A vacuum ejector has to hang beside an upright post on a training machine. Design its carrier.

Datum: the middle of the ejector's back; x to the right, z up.

- The ejector is 44 mm wide, 22 high and 16 deep. Two M3 x 20 screws pass through it from the front, at (-5, 6) and (8, -6) mm. The space behind is free.
- Its silencer reaches left to x = -30 mm.
- The post is 25 mm wide. The M5 slot in its rear face runs upright at x = 65 mm. That face lies in the same plane as the ejector's back.
- Ejector, filter and switch weigh 77 g. A tube is pushed down into the ejector by hand at x = 15 mm, with up to 50 N, and the carrier must not swing.
- Its height on the post should be adjustable.
- 150 a year, used indoors.

The ejector's back and the post's rear face share a plane, so one flat plate behind both carries the ejector without a bend. It is 3 mm 5052-H32, laser-cut, tumbled and powder-coated.

The M3 screws reach 4 mm past the ejector, so they go right through the plate. It is tapped M3, and 3 mm gives six turns, so no nuts are needed.

A push of 50 N on the tube acts 50 mm from the post's slot and makes 2,500 Nmm. Two M5 screws, 32 mm apart, take this as about 78 N each and keep the plate from swinging. Loosened, they let it slide up or down the slot. Their holes are 5.5 mm.

The plate is 109.5 x 56 mm. On the right it ends level with the post's side; on the left it backs the silencer's whole length. The corners are rounded to 2 mm.

The model, in build123d:

```python
"""Ejector plate, drawn lying down: y here is the brief's z. Origin: the middle of the ejector, on the plate's rear face; the ejector's back lies on z = 3."""

from build123d import *

CUT = Mode.SUBTRACT
CLEAR = {3: 3.4, 4: 4.5, 5: 5.5, 2.9: 3.2, 4.2: 4.6}
PLATE_T = 3
POST_X = 125
EJECTOR_PLATE, EJECTOR_PLATE_SCREWS = ((28, 137.5), (898, 954)), (910, 942)
EJECTOR_AT, EJECTOR_SCREWS = (60, 916), ((-5, 6), (8, -6))


def drum(d, z0, z1, mode=Mode.ADD):
    with Locations((0, 0, (z0 + z1) / 2)):
        Cylinder(d / 2, abs(z1 - z0), mode=mode)


def bore(d, depth, lead=0):
    """A hole down from the face, with a 90 degree lead-in or countersink."""
    drum(d, -depth, 0, CUT)
    if lead:
        with Locations((0, 0, -lead / 2)):
            Cone(d / 2, d / 2 + lead, lead, mode=CUT)


def outline(points):
    return Face(Wire.make_polygon([(u, v, 0) for u, v in points]))


def prism(plane, face, span, mode=Mode.ADD):
    """Extrudes a face, or the polygon through points, between two offsets of a plane."""
    low, high = span if isinstance(span, (tuple, list)) else (-span, span)
    face = face if isinstance(face, Face) else outline(face)
    extrude(plane.offset(low) * face, high - low, dir=plane.z_dir, mode=mode)


def rounded(x, y, r):
    """A rectangle with round corners, between two values on each axis."""
    (x0, x1), (y0, y1) = (v if isinstance(v, (tuple, list)) else (-v, v) for v in (x, y))
    face = outline([(x0, y0), (x1, y0), (x1, y1), (x0, y1)])
    return face.fillet_2d(r, face.vertices())


def flat_plate(x, y, t, holes, r=2):
    """A plate on z = 0; holes: (x, y, diameter)."""
    with BuildPart() as plate:
        prism(Plane.XY, rounded(x, y, r), (0, t))
        for u, v, d in holes:
            with Locations((u, v, t)):
                bore(d, t)
    return plate.part


(x, z), (wide, high) = EJECTOR_AT, EJECTOR_PLATE
holes = [(POST_X - x, v - z, CLEAR[5]) for v in EJECTOR_PLATE_SCREWS] + [(u, v, 3) for u, v in EJECTOR_SCREWS]

result = flat_plate([u - x for u in wide], [v - z for v in high], PLATE_T, holes)
```
